On the end of a small motor's shaft, a holder must carry a 6 x 2.5 encoder magnet, drive a turn-counting wheel and clamp the inner ring of the last bearing. Measured from that bearing's face, the shaft's 4.02 stub stands out 3.2, the encoder's board lies at 8.8, and the wheel (40 teeth, module 0.3, axis 10.5 away) has its teeth from 2.0 to 3.6; the inner ring is 8.2 across, and a fixed 11 mm bore surrounds the first 1.7. The shaft turns at 600 rpm in a dry housing, the wheel carries no load, and 300 holders are needed a year.

A steel holder would draw the magnet's field away from the encoder, so this one is brass, which also turns and hobs cleanly.

The 10.5 centre distance and the 40-tooth wheel leave 30 teeth of module 0.3, 9.6 across the tips. They run from 1.0 to 3.8 off the bearing, so they cover the wheel's teeth at both ends, and they pass the 11 mm bore with 0.7 all round.

The body is 8 across, just inside the inner ring's 8.2, so it presses on that ring alone. The tooth roots lie at 8.25, and the hob runs out over the body without touching it.

The 4.00 bore is pressed on the 4.02 stub. It is 3.5 deep for 3.2 of stub, so the holder meets the bearing first. The magnet is bonded in a 6.04 seat at the other end. Both seats are cut in one chucking, which keeps the magnet centred.

The part in build123d (millimetres):

```python
"""Magnet holder. The magnet's open end is at z = 0 and the bearing's face at z = 6; distances off the bearing run down from there."""

from math import acos, cos, degrees, hypot, pi, radians, sin, tan
from build123d import *

BOND_PLAY = 0.02
COLLAR_D = 8
STUB_D = 4
MAGNET_D, MAGNET_H, HOLDER_H = 6, 2.5, 6  # the holder is pressed on the stub, and clamps the last bearing's inner ring
HOLDER_TEETH = 30
HOLDER_TEETH_Z = (2.2, 5)
MODULE = 0.3


def polar(r, angle):
    return r * cos(radians(angle)), r * sin(radians(angle))


HOLDER_D = MODULE * (HOLDER_TEETH + 2)
HOLDER = [(MAGNET_D / 2 + BOND_PLAY, 0, 0.2), (COLLAR_D / 2, 0, 0.2), (COLLAR_D / 2, HOLDER_TEETH_Z[0]), (HOLDER_D / 2, HOLDER_TEETH_Z[0], 0.2), (HOLDER_D / 2, HOLDER_TEETH_Z[1]),
          (COLLAR_D / 2, HOLDER_TEETH_Z[1]), (COLLAR_D / 2, HOLDER_H), (STUB_D / 2, HOLDER_H), (STUB_D / 2, MAGNET_H), (MAGNET_D / 2 + BOND_PLAY, MAGNET_H)]


def broken(points):
    """The corners of a half section, with its chamfers."""
    corners = []
    for before, (r, z, *size), after in zip(points[-1:] + points, points, points[1:] + points[:1]):
        for other in (before, after) if size else ():
            step = size[0] / hypot(other[0] - r, other[1] - z)
            corners.append((r + (other[0] - r) * step, z + (other[1] - z) * step))
        if not size:
            corners.append((r, z))
    return corners


def half_section(points):
    with BuildSketch(Plane.XZ) as section:
        Polygon(*broken(points), align=None)
    return section.sketch


def gear_outline(teeth, shift, root_r, tip_r, thicker=0.0):
    """Involute teeth of 20 degrees, the first on +x."""
    pitch_r, pressure = MODULE * teeth / 2, radians(20)
    base_r = pitch_r * cos(pressure)

    def half(r):
        roll = acos(min(base_r / r, 1))
        thickness = MODULE * (pi / 2 + 2 * shift * tan(pressure)) + thicker
        return degrees(thickness / (2 * pitch_r) + tan(pressure) - pressure - tan(roll) + roll)

    flank = [(r, half(r)) for r in (root_r, (root_r + tip_r) / 2, tip_r)]
    with BuildLine() as tooth:
        rising = ThreePointArc(*[polar(r, -a) for r, a in flank])
        falling = ThreePointArc(*[polar(r, a) for r, a in flank[::-1]])
        Line(rising @ 1, falling @ 0)
        Line(falling @ 1, polar(root_r, 360 / teeth - half(root_r)))
    return Face(Wire([edge.rotate(Axis.Z, 360 * k / teeth) for k in range(teeth) for edge in tooth.edges()]))


def tooth_gaps(teeth, shift, tip_d, backlash=0.0):
    """What the hob takes from a blank."""
    with BuildSketch() as gaps:
        Circle(tip_d / 2 + MODULE)
        add(gear_outline(teeth, shift, tip_d / 2 - 2.25 * MODULE, tip_d / 2 + 0.01, -backlash), mode=Mode.SUBTRACT)
    return gaps.sketch


with BuildPart() as holder:
    revolve(half_section(HOLDER), Axis.Z)
    extrude(tooth_gaps(HOLDER_TEETH, 0, HOLDER_D), HOLDER_H, dir=(0, 0, 1), mode=Mode.SUBTRACT)

result = holder.part
```
